A toy drone of about 70 g stands and lands on four small feet, often on polished tables and wooden floors that it mustn't scratch or slide on. Each foot goes on the flat end of a plastic motor housing, 8.6 mm across, with a 3.8 mm hole through its 0.7 mm floor. Inside, ribs leave a free circle of 5.4 mm round the hole. The foot is fitted from outside, without glue, and must stay on when a child pulls at it. It should hold the housing at least 3 mm off the ground. In the worst landing a single foot takes 26 N. We use 800,000 a year.

Grip, a soft landing and fitting without glue all point to rubber, so the foot is black polyurethane of 85 Shore A, injection moulded in one piece. Skate wheels are of such rubber, and grip a wooden floor without scratching it.

It works as a button. A 3.8 mm neck fills the hole, and a 4.9 mm flange behind the floor overlaps it by 0.55 mm all round, still inside the ribs' circle. A hollow, 1.8 mm across, runs down from the top through flange and neck, so the flange can fold inward as it is pushed through. The flange's upper edge tapers to lead it in.

A child's pull decides how hard the rubber is. A toy's pull test puts 50 N on so small a part. To come out, the flange's 16.3 mm² of rubber must draw down to the hole's 11.3 mm², a stretch of 44%, and soft silicone of 50 Shore A, with a modulus of 2.5 MPa, does that at about 13 N. The polyurethane has a modulus of 13 MPa, 5.2 times as much, so by this rough sum it holds 5.2 x 13 N, nearly 70 N, and a small hand press pushes it in. Samples must still be pulled with 50 N to prove it.

Outside is a dome 5.4 mm across and 3.5 mm high. Its shoulder rests on the floor round the hole, on 11.6 mm², so 26 N presses there with 2.2 MPa. The hollow stops 2 mm above the ground, which leaves a solid sole. The same 26 N flattens the dome by roughly 0.8 mm, which softens the landing. The mould parts at the dome's shoulder. A flange of soft silicone would strip out of it, but this one resists five times as hard, so round neck and flange the mould also opens sideways.

The model, in CadQuery:

```python
"""Foot, of polyurethane of 85 Shore A: softer rubber lets the flange slip out of its hole."""

import math

import cadquery as cq

WALL = 0.7
CAP_BOTTOM = 3.5
FOOT_D, FOOT_NECK_D, FOOT_FLANGE_D, FOOT_FLANGE_H = 5.4, 3.8, 4.9, 1.2    # neck and flange
FOOT_HOLLOW_D, FOOT_SOLE = 1.8, 2           # the hollow lets the flange fold through its hole

r, neck, flange = FOOT_D / 2, FOOT_NECK_D / 2, CAP_BOTTOM + WALL
foot = (
    cq.Workplane("XZ")
    .moveTo(0, 0)
    .threePointArc((r * math.sqrt(0.5), r - r * math.sqrt(0.5)), (r, r))
    .lineTo(r, CAP_BOTTOM)
    .lineTo(neck, CAP_BOTTOM)
    .lineTo(neck, flange)
    .lineTo(FOOT_FLANGE_D / 2, flange)
    .lineTo(FOOT_FLANGE_D / 2, flange + 0.4)
    .lineTo(neck - 0.2, flange + FOOT_FLANGE_H)
    .lineTo(FOOT_HOLLOW_D / 2, flange + FOOT_FLANGE_H)
    .lineTo(FOOT_HOLLOW_D / 2 - 0.05, FOOT_SOLE)
    .lineTo(0, FOOT_SOLE)
    .close()
    .revolve(360, (0, 0, 0), (0, 1, 0))
)

result = foot
```
